Two reflective sensors tell a machine whether a chuck is fitted and whether it's the large one. I need the piece that holds them.

Datum: chuck axis and the upper face of the round chuck base, radius 100 mm. The base has two M4 threads 93 mm behind the axis, 7.5 mm each side of centre. A carrier plate 1 mm above the base ends 85 mm behind the axis. The chuck's back lies 9.5 mm below the datum face and reaches 125 mm back on small chucks, 175 mm on large ones.

Each sensor has ears with M3 screws 19 mm apart, and a nose of 13 × 6 mm reaching 9 mm below them. It sees best at 3.5 mm. A sensor with plug weighs 7 g. Fitters may pull the free end with 100 N; tell me if it can't bear that. Clean room, 40 a year.

The sensor's focus fixes the thickness. The ears must sit 3 mm above the base so that the nose ends 3.5 mm from the chuck's back, so a flat 3.04 mm sheet does it with no bend or spacer. It is laser cut from 304, drilled and tapped.

The strip is 25 mm wide and runs from 87 to 172 mm behind the axis, 2 mm clear of the carrier. The sensors sit at 114 mm, over every chuck, and at 164 mm, over the large one only. Each window is 13.6 × 6.6 mm, 0.3 mm clear of the nose all round. The M3 threads are in the sheet itself.

The 100 N pull is not met. Through the inner sensor's threads only 5.4 mm of width remains, and a force at the tip, 58 mm away, yields it at about 29 N. That is ample for two sensors, but the strip must not be used as a handle.

The model, in OpenSCAD:

```openscad
// Sensor plate. The origin lies on the base's upper face, midway between the two M4 holes,
// 93 mm behind the chuck axis; y runs back, away from that axis, and z up from the base.

$fn = 96;

CLEAR_M4 = 4.5;
CORNER_R = 2;
MAST_W = 25;
MAST_T = 3.04;
MAST_FROM = -6;
MAST_TO = 79;
MAST_HOLES = [[-7.5, 0], [7.5, 0]];
SENSORS = [21, 71];
SENSOR_PITCH = 19;
SENSOR_WINDOW = [13.6, 6.6];
SENSOR_HOLE_D = 3;
SENSOR_HOLES = [for (y = SENSORS, side = [-1, 1]) [side * SENSOR_PITCH / 2, y]];

module rounded_rectangle(size, r) {
    offset(r = r)
        square([size[0] - 2 * r, size[1] - 2 * r], center = true);
}

module holes(d, places) {
    for (p = places)
        translate(p)
            circle(d = d);
}

module plate() {
    linear_extrude(height = MAST_T)
        difference() {
            translate([0, (MAST_FROM + MAST_TO) / 2])
                rounded_rectangle([MAST_W, MAST_TO - MAST_FROM], CORNER_R);
            for (y = SENSORS)
                translate([0, y])
                    square(SENSOR_WINDOW, center = true);
            holes(CLEAR_M4, MAST_HOLES);
            holes(SENSOR_HOLE_D, SENSOR_HOLES);
        }
}

plate();
```
